A vibrating mesh disc sprays water onto the glass in front of a window robot. Hold it, and bring it water without a leak. Origin: the disc's centre. The jet points forward and 20° down toward the glass.

- Disc: 16 mm across, 0.6 thick, between two silicone rings of 18.4 mm. Outside the disc the stack is 3.6 thick when free, and 2.8 when squeezed from 1.6 behind the disc's middle to 1.2 in front. Over the disc's rim it is 3.9 when free, and 3.2 when squeezed, to 1.6 in front.
- Behind the disc: felt, 11.3 mm across and 3 thick, pressed on by a 3 mm wick.
- The wick comes in a soft tube, 5 mm bore, from the robot's left, square to the jet and 4.2 behind the disc. The tube ends 13 mm from the jet's axis. A spring clip, 3 wide, grips it on the nipple, 14 to 17 mm from that axis.
- A closing ring, 20.8 mm across, lands 1.6 in front.
- Chassis: two level bosses for 2.2 screws, 10.2 back, 13.5 to each side, tops 5.9 below the disc's centre.

One per robot: 30,000 yearly.

I make this a cup with a side nipple and two ears, moulded in one piece of ABS, so that the water meets no joint behind the disc.

The cup is 21 mm across. A shelf 1.6 mm behind the disc's middle carries the silicone rings. Behind it a narrower room ends 6 mm back. The felt and the wick, 3 mm each, take 6 mm, and from the disc's back to the room's end there is 5.7 mm, so the wick presses the felt on by 0.3 mm. Together they may come less than 0.3 mm too thin, or they lose touch.

The nipple tapers from 5.8 to 5.4 mm and reaches 18 mm from the axis, so it stretches the tube over 5 mm of length. Its bore, at least 3.2 mm, passes the wick.

The mould opens along the nipple, and one slide forms the cup. The ears lie level on the bosses, tilted 20° to the cup. Their screw slots are open toward the sides, so the two mould halves form them; round holes would need another slide.

The model, in CadQuery:

```python
"""Front atomiser holder.

Origin: the disc's centre. Z runs along the jet, X upward and Y to the robot's right, so the part lies tilted by 20 degrees.
JET_X, JET_Z and the places of the ears are in the robot's own frame, where X is forward and Z is the height over the glass.
"""

import math
import cadquery as cq

RIB_DRAFT = 0.6
SMALL_CLEAR_D = 2.6
FEED_D = 5.4
FEED_BORE = 3.4
JET_X = 101
JET_Z = 24.4
JET_TILT = 20
SEAT_D = 18.4
SEAT_T = 1.6
HOLDER_D, HOLDER_DEEP, FEED_Z, FEED_END, HOLDER_EAR, HOLDER_EAR_Z = 21, 7.5, -4.2, 18, (90.8, 13.5), 18.5
JET = cq.Location((JET_X, 0, JET_Z), (0, 1, 0), 90 + JET_TILT) * cq.Location((0, 0, 0), (0, 0, 1), 180)


def peg(d, y0, y1):
    """A round feature along the feed that is d across at y0 and narrows toward y1."""
    r, h = d / 2, abs(y1 - y0)
    return cq.Workplane(
        obj=cq.Solid.makeCone(
            r,
            r - h * math.tan(math.radians(RIB_DRAFT)),
            h,
            cq.Vector(0, y0, FEED_Z),
            cq.Vector(0, y1 - y0, 0),
        )
    )


def turned(*profile):
    """A solid of revolution about z, from its (radius, z) corners."""
    return cq.Workplane("XZ").polyline(profile).close().revolve(360, (0, 0, 0), (0, 1, 0))


def atomiser_room():
    return turned((0, SEAT_T), (SEAT_D / 2 - 0.05, SEAT_T), (SEAT_D / 2 - 0.1, -SEAT_T), (6, -SEAT_T), (5.8, -HOLDER_DEEP + 1.5), (0, -HOLDER_DEEP + 1.5))


side = -1

r, rim, (ear_x, ear_y) = HOLDER_D / 2, SEAT_T, HOLDER_EAR
flat = JET.inverse

slots = (
    cq.Workplane("XY")
    .workplane(offset=HOLDER_EAR_Z - 1)
    .pushPoints([(ear_x, ear_y + 3), (ear_x, -ear_y - 3)])
    .slot2D(6 + SMALL_CLEAR_D, SMALL_CLEAR_D, 90)
    .extrude(4)
)
ears = (
    cq.Workplane("XZ")
    .center(ear_x + 1, HOLDER_EAR_Z + 0.9)
    .rect(9, 1.8)
    .extrude(ear_y + 2.6, both=True, taper=RIB_DRAFT)
    .cut(slots)
)

holder = (
    turned((0, -HOLDER_DEEP + 0.15), (7.4, -HOLDER_DEEP), (8, -rim - 1.8), (r, -rim - 1.6), (r - 0.1, rim), (0, rim))
    .union(cq.Workplane(obj=ears.val().moved(flat)))
    .union(peg(FEED_D + 0.4, 0, side * FEED_END))  # a tapered nipple for the tube
    .cut(atomiser_room())
    .cut(peg(FEED_BORE + 0.2, side * FEED_END, 0))
)

result = holder
```
